The patient stands in his own shoes on the metal footplates of a walking exoskeleton. Under each heel a thin force sensor tells the controller when the foot has landed. A pad is needed between shoe and plate.

Measured from the ankle's axis, rearward positive, and from the foot's centre line:
- Sensor: a disc 40 mm across, flush with the plate, centred 28 behind the axis.
- In front, a cloth binding covers the plate up to −50.
- Behind, the heel cup's flange begins at +50 and stands 3 mm above the plate. The shoe must not feel a step there.
- The plate reaches 48 mm to the inboard side of the centre line. From +36 rearward this edge rounds off with a radius of 36 mm.
- Load: up to 1,000 N when all the weight is on one heel.
- The shoe must not slip.
- The same pad is to fit left and right feet.
- 200 a year.

The flange sets the thickness: at 3 mm the pad lies level with it, and the shoe rests on one surface. The pad runs from −48 to +49.5, which leaves 2 mm to the binding and 0.5 to the flange.

It is 90 mm wide, 45 each side of the centre line, so it stays 3 mm inside the plate's inboard edge, and 1.7 mm where that edge rounds off at the heel. It covers the whole sensor and lies directly on it, so the heel's load reaches the disc through soft material and not through a hard edge of the shoe. Spread over the full pad, 1,000 N are only 0.11 MPa.

NBR sheet grips a shoe sole and is simply cut to shape. The pad is bonded to the plate, so that it can't slide under the shoe. The outline is a rectangle with 5 mm corners, the same about its centre line, so one pad fits either foot.

CAD program (OpenSCAD, mm):

```openscad
// Heel pad.

$fn = 96;

INSOLE_T = 3;
BINDING_X = -80;
HEEL_FLANGE_X = 50;

// A rectangle from (a0, b0) to (a1, b1) with rounded corners.
module box(a0, a1, b0, b1, radius) {
    translate([a0 + radius, b0 + radius])
        offset(r = radius)
            square([a1 - a0 - 2 * radius, b1 - b0 - 2 * radius]);
}

module heel_pad() {
    linear_extrude(height = INSOLE_T)
        box(BINDING_X + 32, HEEL_FLANGE_X - 0.5, -45, 45, 5);
}

heel_pad();
```
